- Removable winding key for a toy robot, turned by finger and thumb. 50,000 a year.
- Distances are from the toy's mid-plane, along the key's axis.
- It fits a 2.5 mm square on the winding shaft, its corners rounded to 3.1 mm across, from 12.5 to 19.5, with a 3.2 mm round shoulder behind it. The square lies inside a 6.4 mm hole in the toy's side, whose face is at 20.3.
- The toy may walk with the key in, and the key then turns. An arm swings beside it and leaves 3.0 mm of radius free out to 28.3. The arm's shoulder reaches 31, at 3.9 mm from the key's axis.
- Torque: 100 N mm at full wind, 300 when someone forces it against the stop.
- If anything yields above that, it should be the key, since it is easily replaced.
- It is on show and handled, so it needs a bright surface.

The hand has to work outside the arm, while the socket sits deep in the body. That makes a long stem: 24 mm, with the wings centred 32 mm from the socket's open end. The wings start at 38 mm from the mid-plane, 7 mm past the shoulder.

I blank the whole key from 0.91 mm DC01 and fold one end into a square tube, 2.7 mm inside. That costs far less than a machined socket and needs no joint. The tube's corners reach 2.6 mm from the axis, within the arm's 3.0. It is then nickel plated.

The weak spot is where the flat neck meets the tube, because the torque enters through one wall. So the neck widens along the last 7.5 mm of the stem, from just outside the upper arm.

The wings span 35 mm, with 6.6 mm holes 22 mm apart. Full wind takes 100 / 22 = 4.5 N from each finger. The 300 N mm case has to be tested.

CAD program (OpenSCAD, mm):

```openscad
// Key. z runs outward along its axis from the socket's open end, which sits 12.5 mm from the toy's mid-plane.

$fn = 96;

PLAY = 0.1;  // the gap at the folded tube's seam
KEY_AF = 2.5;
KEY_T = 0.91;
KEY_STEM = 24;
KEY_SPAN = 35;
WING_R = 6.5;
WING_AT = 32;
WING_HOLE_D = 6.6;
KEY_NECK = 4.3;  // the stem is curled from one edge of a flat neck
KEY_GUSSET = [16.5, 21.5];  // the neck widens along the stem, just outside the arm, and spreads the hand's torque into it
KEY_PLAY = 0.2;  // of the folded socket on the square
eps = 0.01;

a = (KEY_AF + KEY_PLAY) / 2;
wing = KEY_SPAN / 2 - WING_R;
bend = 0.5;

// The points of a corner at q, between p and n, rounded to radius r.
function corner(p, q, n, r) =
    let (
        u = (q - p) / norm(q - p),
        v = n - q,
        turn = atan2(cross(u, v), u * v),
        side = sign(turn),
        heading = atan2(u.y, u.x),
        centre = q - u * r * tan(abs(turn) / 2) + side * r * [-u.y, u.x],
        steps = ceil($fn * abs(turn) / 360)
    )
    r == 0 ? [q] : [
        for (k = [0:steps])
            let (h = heading + turn * k / steps)
            centre + side * r * [sin(h), -cos(h)]
    ];

// A polygon with a radius at each corner.
module rounded(points, radii) {
    n = len(points);
    polygon([
        for (i = [0:n - 1])
            each corner(points[(i + n - 1) % n], points[i], points[(i + 1) % n], radii[i])
    ]);
}

// One face of the folded strip: three bends of radius r and a square corner at the seam.
module fold(r) {
    c = a - bend;
    hull() {
        for (p = [[-c, c], [c, c], [c, -c]])
            translate(p) circle(r);
        translate([-c - r, -c - r]) square(r);
    }
}

// The section of the bent strip, open at the seam.
module bent() {
    difference() {
        fold(bend + KEY_T);
        fold(bend);
        translate([-a - KEY_T - eps, -a - KEY_T - eps])
            square([KEY_T + eps, KEY_T + PLAY + eps]);
    }
}

module wings() {
    low = WING_AT - WING_R;
    high = WING_AT + WING_R;
    root = KEY_STEM + 1;
    half = [
        [KEY_NECK + 1.5, low + 0.9],
        [KEY_SPAN / 2, low],
        [KEY_SPAN / 2, high],
        [wing - 3, high],
        [0, high - 4.5]
    ];
    radii = [1.5, WING_R - 0.6, WING_R - 0.3, 8, 6];
    neck = [
        [-half[0].x, KEY_GUSSET[1]],
        [-a, KEY_GUSSET[0]],
        [a - bend, KEY_GUSSET[0]],
        [a - bend, root],
        [KEY_NECK, root]
    ];
    difference() {
        rounded(
            concat(neck, half, [for (i = [3:-1:0]) [-half[i].x, half[i].y]]),
            concat([4, 0, 0, 0, 0.5], radii, [for (i = [3:-1:0]) radii[i]])
        );
        for (x = [-wing, wing])
            translate([x, WING_AT]) circle(d = WING_HOLE_D);
    }
}

union() {
    linear_extrude(KEY_STEM) bent();
    translate([0, -a, 0])
        rotate([90, 0, 0])
            linear_extrude(KEY_T) wings();
}
```
